This is the ballast hidden in the round base of a table lamp, 3,000 a year: the rest of the lamp weighs 1.55 kg, with its centre of mass 59 mm off the axis and 435 mm up, and the whole must not tip on an 8 degree slope on a felt pad 172 mm across and 1.5 mm thick. Heights are from the table: a sheet cover lies on top with its floor's underside at 23.7 mm and its skirt 176.4 mm across inside, and an M16 stud comes down the axis to 15.2 mm, with a thin nut, 22 mm across flats, seating at 19.2 mm. An 8 mm cord sleeve turns out below the stud, dips to 2 mm above the table and leaves at the back at about 10 mm.

Nobody sees this piece, so it can be a rough, painted sand casting in grey iron. At 173 mm across it leaves 1.7 mm all round to the skirt, and it fills the height from felt to cover. A recess 130 mm across makes room for the nut and the sleeve, and a 20 mm channel lets the sleeve out at the back. What remains is about 296 cm³, or 2.1 kg. That brings the lamp's centre of mass to 25 mm off the axis and about 190 mm up, and it tips at over 17 degrees.

Recess and channel open downward, so no core is needed. The mould parts at the recess's roof, with 2 degrees of draft and 3 mm radii. The web over the recess is 6 mm. A 34 mm spot face gives the nut a flat seat and leaves 4.5 mm there. The stud's hole is drilled 16.5 mm.

The part in CadQuery (millimetres):

```python
"""Weight."""

import math

import cadquery as cq

BASE_H = 28.5
BASE_SINK = 4
COVER_T = 0.8
PAD_T = 1.5
WEIGHT_D = 173
WEIGHT_WEB = 6
WEIGHT_SEAT_D = 34  # spot face for the nut
WEIGHT_SEAT_T = 4.5  # the web left there
WEIGHT_RECESS_D = 130  # room for the nut and the cord
WEIGHT_CHANNEL = 20
WEIGHT_DRAFT = 2
WEIGHT_R = 3
FLOOR_Z = BASE_H - BASE_SINK
WEIGHT_TOP = FLOOR_Z - COVER_T
RECESS_Z = WEIGHT_TOP - WEIGHT_WEB
SEAT_Z = WEIGHT_TOP - WEIGHT_SEAT_T
STUD_HOLE = 16.5


def weight_casting():
    # widest at the parting line, drafted both ways from it
    slope = math.tan(math.radians(WEIGHT_DRAFT))
    r = WEIGHT_D / 2
    casting = (
        cq.Workplane("XZ")
        .polyline(
            [
                (0, PAD_T),
                (r - (RECESS_Z - PAD_T) * slope, PAD_T),
                (r, RECESS_Z),
                (r - WEIGHT_WEB * slope, WEIGHT_TOP),
                (0, WEIGHT_TOP),
            ]
        )
        .close()
        .revolve(360, (0, 0), (0, 1))
        .faces(">Z")
        .edges()
        .fillet(WEIGHT_R)
    )

    # round recess with a channel to +y, the corners between them rounded
    recess_r = WEIGHT_RECESS_D / 2
    corner_r = 2 * WEIGHT_R
    x = WEIGHT_CHANNEL / 2
    corner_x = x + corner_r
    corner_y = math.sqrt((recess_r + corner_r) ** 2 - corner_x**2)
    k = recess_r / (recess_r + corner_r)
    recess = (
        cq.Workplane("XY", origin=(0, 0, PAD_T))
        .moveTo(-x, WEIGHT_D)
        .lineTo(-x, corner_y)
        .tangentArcPoint((-corner_x * k, corner_y * k), relative=False)
        .threePointArc((0, -recess_r), (corner_x * k, corner_y * k))
        .tangentArcPoint((x, corner_y), relative=False)
        .lineTo(x, WEIGHT_D)
        .close()
        .extrude(RECESS_Z - PAD_T, taper=WEIGHT_DRAFT)
        .faces(">Z")
        .edges("not >Y")
        .fillet(WEIGHT_R)
    )
    return casting.cut(recess)


stud_hole = cq.Workplane("XY").circle(STUD_HOLE / 2).extrude(WEIGHT_TOP + 1)
seat = cq.Workplane("XY").circle(WEIGHT_SEAT_D / 2).extrude(SEAT_Z)

result = weight_casting().cut(stud_hole).cut(seat)
```
